Two links of a robot arm are oval metal trays, open on one side, and twist too easily until this part closes them. It must carry its share of 107 N m of twist about the tray's long axis. Take the centre of one end as datum, with the other end's centre at (0, 116). The tray's rim is 39 from the line between them, and its side walls are 3 thick. It is 23 high over all, with a floor of 4. M4 threads lie at (±33, 23) and (±33, 93). Round each end's centre 70 mm must stay open for screws and cable, and two posts, 10 across, pass through at (±20, 58). A cover leaves 5.5 above the rim and 39.5 to the side. Four a year.

As a closed box the tray carries twist as a shear flow round its walls. The box is about 75 × 22.5 between wall middles, so the flow is 107,000 / (2 × 1,690) = 32 N/mm. In 3 mm of aluminium 6061 that is 11 MPa.

The joint matters more than the sheet. On a 3 mm wall the same flow is 11 MPa in shear, which epoxy bears along the whole edge; four M4 button screws clamp it while it cures and back it up. With their heads, 2.2 high, the lid takes 5.2 of the 5.5 under the cover.

The outline is the tray's own oval, 78 × 194. Openings of 71 at both ends leave a rim of 3.5, and 11 mm holes pass the posts. Everything is flat, so a laser cuts it complete.

CAD program (build123d, mm):

```python
"""Paddle lid."""

import math
from collections import namedtuple
from build123d import *

Thread = namedtuple("Thread", "pitch clear key cap button flats nut locked")
METRIC = {
    3: Thread(0.5, 3.4, 2.5, 5.5, 5.7, 5.5, 2.4, 4),
    4: Thread(0.7, 4.5, 3, 7, 7.6, 7, 3.2, 5),
    5: Thread(0.8, 5.5, 4, 8.5, 9.5, 8, 4.7, 6.2),
    6: Thread(1, 6.6, 5, 10, 10.5, 10, 5.2, 8),
}
PADDLE = 116
COVER_SCREWS = 40
CELL_R = 39
WELL_D = 71
LID_T = 3
LID_SCREW = (33, 23)
COVER_POST = 10


class Holes(BasePartObject):
    """A pattern of (diameter, depth, points)."""

    def __init__(self, pattern):
        holes = [Solid.make_cylinder(d / 2, depth, Plane((x, y, -depth))) for d, depth, points in pattern for x, y in points]
        super().__init__(Part(holes), mode=Mode.SUBTRACT)


class Lobe(BaseSketchObject):
    """Two circles and the tangents between them."""

    def __init__(self, p, rp, q, rq, mode=Mode.ADD):
        p, q = Vector(p), Vector(q)
        along = (q - p).normalized()
        left, right = (along.rotate(Axis.Z, way * math.degrees(math.acos((rp - rq) / (q - p).length))) for way in (1, -1))
        edges = [
            Edge.make_three_point_arc(p + left * rp, p - along * rp, p + right * rp),
            Edge.make_line(p + right * rp, q + right * rq),
            Edge.make_three_point_arc(q + right * rq, q + along * rq, q + left * rq),
            Edge.make_line(q + left * rq, p + left * rp),
        ]
        super().__init__(Face(Wire(edges)), mode=mode)


PADDLE_ENDS = [(0, 0), (0, PADDLE)]
COVER_HOLES = [(way * COVER_SCREWS / 2, PADDLE / 2) for way in (-1, 1)]
LID_HOLES = [(way * LID_SCREW[0], y) for way in (-1, 1) for y in (LID_SCREW[1], PADDLE - LID_SCREW[1])]


def oval(r):
    with BuildSketch() as outline:
        Lobe(PADDLE_ENDS[0], r, PADDLE_ENDS[1], r)
    return outline.sketch


outline = oval(CELL_R)
thickness = LID_T
holes = [(WELL_D, PADDLE_ENDS), (COVER_POST + 1, COVER_HOLES), (METRIC[4].clear, LID_HOLES)]

with BuildPart() as flat:
    extrude(outline, thickness)
    with Locations((0, 0, thickness)):
        Holes([(d, thickness, points) for d, points in holes])

result = flat.part
```
